A drive carrier's handle turns on this axle, which also ties the plastic cover to the steel tray. Heights are from the tray's underside.

- Tray: sheet 0.6 thick, with a 4.0 hole that is countersunk 0.3 below. Nothing may stand out underneath.
- A coil spring, 5.6 inside, lies round the axle from 0.8 to 3.5.
- The handle's hub, bore 4.4, turns between 3.65 and 11.8.
- The cover's boss has a 4.4 bore from 12 to 14, then a 3.8 hole up to a sunk face at 15. An M2.5 x 5 button-head screw from above must hold the cover down, yet tighten on metal and not squeeze the plastic.
- Worst load: 350 N sideways from the hub. Tray and cover both support the axle.
- It must not turn when the screw is driven.
- 200,000 a year.

The hub's 350 N acts about halfway between tray and cover, some 12.7 mm apart. That bends the axle with 350 x 7.4 x 5.3 / 12.7 = 1,080 N mm. At 4.2 mm diameter, with the 2.05 mm tapping hole in it, the stress is about 160 MPa. Cold-headed C10C carries this and is still soft enough to stake.

At this volume it is headed from wire, then drilled, tapped and zinc plated. The foot is 4 mm across with a straight knurl that bites into the tray's hole against turning. It is staked into the countersink and ends flush.

Above the floor a base of 5.2 mm spreads the load on the thin sheet, centres the spring and carries the hub at 3.65 mm. A 3.6 mm neck rises through the cover to its sunk face at 15 mm. The screw tightens on that steel end, and its head overlaps the plastic just enough to keep the cover down. The thread is 5.8 mm deep for a 5 mm screw.

CAD program (FreeCAD, mm):

```python
"""Pivot post. Its base stands on the floor, its foot is staked flush below, and the pivot screw tightens on its end.
The foot is drawn as staked and without its straight knurl, whose crests stand out beyond the 4 mm"""

import FreeCAD as App
import Part
from FreeCAD import Vector

HEIGHT = 16.5
MID = HEIGHT / 2
SHEET = 0.6
AXLE_D, AXLE_L, AXLE_HOLE, AXLE_SINK = 4.2, 14, 4, 0.3
BASE_D, NECK_D = 5.2, 3.6
PIVOT_THREAD = 2.5
TAP_L = 5.8
TAP_DRILL = 2.05
TAP_DRILL_L = 7.3
SINK_Z = 15
ARM_H = 4.6
AXLE_BODY = [(BASE_D / 2, SHEET), (BASE_D / 2, MID - ARM_H), (AXLE_D / 2, MID - ARM_H), (AXLE_D / 2, AXLE_L - 0.1), (AXLE_D / 2 - 0.1, AXLE_L),
             (NECK_D / 2, AXLE_L), (NECK_D / 2, SINK_Z - 0.1), (NECK_D / 2 - 0.1, SINK_Z), (0, SINK_Z)]
AXLE_STAKE = [(0, 0), (AXLE_HOLE / 2 + AXLE_SINK, 0), (AXLE_HOLE / 2, AXLE_SINK), (AXLE_HOLE / 2, SHEET)]
foot = AXLE_STAKE

points = [Vector(x, 0, z) for x, z in foot + AXLE_BODY]
profile = Part.Face(Part.makePolygon(points + [points[0]]))
post = profile.revolve(Vector(0, 0, 0), Vector(0, 0, 1), 360)

drill = Part.makeCylinder(TAP_DRILL / 2, TAP_DRILL_L, Vector(0, 0, SINK_Z - TAP_DRILL_L))
thread = Part.makeCylinder(PIVOT_THREAD / 2, TAP_L, Vector(0, 0, SINK_Z - TAP_L))
post = post.cut(drill).cut(thread)

result = post
Part.show(result)
```
